Each channel of an eight-channel pipette measures its dose with one piston, which slides through a fixed seal and displaces air. Heights count from the underside of the piston's head, at the top of the stroke.

- Dose: 10 ± 0.15 µl for a stroke of 12.5 mm. Blow-out adds 3 mm.
- Carrier bar: a hole of 1.31 mm under a recess 2.5 mm wide and 0.6 mm deep. A spring clip holds the head down and needs it 0.2 mm proud.
- Seal: O-ring, 1 mm bore and 1.5 mm cord, in a 3.65 mm bore. Its lower face lies 32.9 mm down. The piston may rise 0.25 mm further and must still seal.
- Assembly: the seal, already in its bore, is pushed on over the piston's free end.
- Passage below the seal: 1.26 mm at its narrowest.
- Drag: 0.28 N, estimated.
- Fluorinated grease, water vapour, steam at 121 °C.

80,000 are needed a year.

A dose of 10 µl over 12.5 mm needs 0.80 mm² of area, which a diameter of 1.01 mm gives. An error of 0.003 mm in that diameter changes the dose by 0.6%, so the shank is ground. Grinding also gives the seal a smooth surface to run on.

The shank is 34.5 mm long. At the top of the stroke its full diameter still reaches 0.8 mm below the seal, or 0.55 mm with the extra rise. The last 0.8 mm tapers to 0.61 mm, before its rim is rounded. The cord leaves an opening of about 3.65 − 2 × 1.5 = 0.65 mm in its bore, only 0.02 mm a side more than the end. The piston can float (1.31 − 1.01) / 2 = 0.15 mm sideways in the bar, so the end may land on the cord, where a sharp rim could cut the rubber. The rim is rounded to a radius of 0.1 mm, so that the cord meets a curve and is pushed aside.

The head, 2.2 mm across and 0.8 mm thick, stands 0.2 mm out of its recess for the clip. It takes 3.04 / 0.80 = 3.8 mm of wire, nearly four diameters, and is therefore headed in two blows.

Stainless steel 316 resists vapour and steam. As a pinned column the shank buckles only near π² × 193,000 × 0.051 / 32.9² = 90 N, far above the drag.

The part in CadQuery (millimetres):

```python
"""Piston. Its origin lies under the head."""

import cadquery as cq

PISTON_D = 1.01
PISTON_L = 34.5
RIM_R = 0.1  # at the free end, which may land on the seal
HEAD_D = 2.2
HEAD_T = 0.8

PISTON_SHANK = [(PISTON_D / 2 - 0.2, -PISTON_L), (PISTON_D / 2, 0.8 - PISTON_L), (PISTON_D / 2, 0)]  # ground, with a lead-in for the seal

result = (
    cq.Workplane("XZ")
    .polyline([(0, -PISTON_L), *PISTON_SHANK, (HEAD_D / 2, 0), (HEAD_D / 2, HEAD_T), (0, HEAD_T)])
    .close()
    .revolve(360, (0, 0, 0), (0, 1, 0))
    .edges("<Z")
    .fillet(RIM_R)
)
```
